Inside the hull of a tracked firefighting robot, a battery and two motor controllers have to be held down on a flat floor of 6 mm stainless sheet. The floor must not be pierced.

- Four supports per robot, 400 a year, preferably all alike.
- Two of them, 270 mm apart, carry the battery (21 kg). Each takes two M5 screws, 106 mm to the left and right of the robot's centreline.
- Two more, 140 mm apart, carry the controllers (0.65 kg each). Each takes four M5 screws, at 30 and 106 mm to both sides of the centreline.
- All feet are 3 mm thick, and their screws are 10 mm long.
- The hull is 332 mm wide inside. The battery is 150 mm high, and a plate hangs 163 mm above the floor.
- Shocks reach 5 g. Condensed water may lie on the floor.

The two hole patterns share the places at 106 mm, so one bar with four holes serves battery and controllers alike.

It is laser cut from 10 mm stainless 304, the floor's own kind of metal, so it welds straight down and leaves the floor whole. The thickness follows from the screws. Of their 10 mm, 3 lie in the foot and 7 in the thread, and the tip stays 3 mm off the floor. It also keeps the units 10 mm above any water. With the 150 mm battery on top the stack is 160 mm high, under a plate at 163.

At 5 g the battery pulls with 21 × 9.81 × 5 = 1.03 kN, or 260 N on each of its four screws, which is little for M5.

The bar is 20 mm wide, with room for a weld along both sides, and 260 mm long, which leaves 24 mm beyond the outer holes. The holes are drilled and tapped M5 right through.

The part in CadQuery (millimetres):

```python
"""Floor rail."""

import cadquery as cq

RAIL_W, RAIL_T, RAIL_L, RAIL_HOLES = 20, 10, 260, (-106, -30, 30, 106)

rail = (
    cq.Workplane("XY")
    .box(RAIL_L, RAIL_W, RAIL_T, centered=(True, True, False))
    .faces(">Z")
    .workplane(origin=(0, 0, RAIL_T))
    .pushPoints([(x, 0) for x in RAIL_HOLES])
    .hole(5)
)

result = rail
```
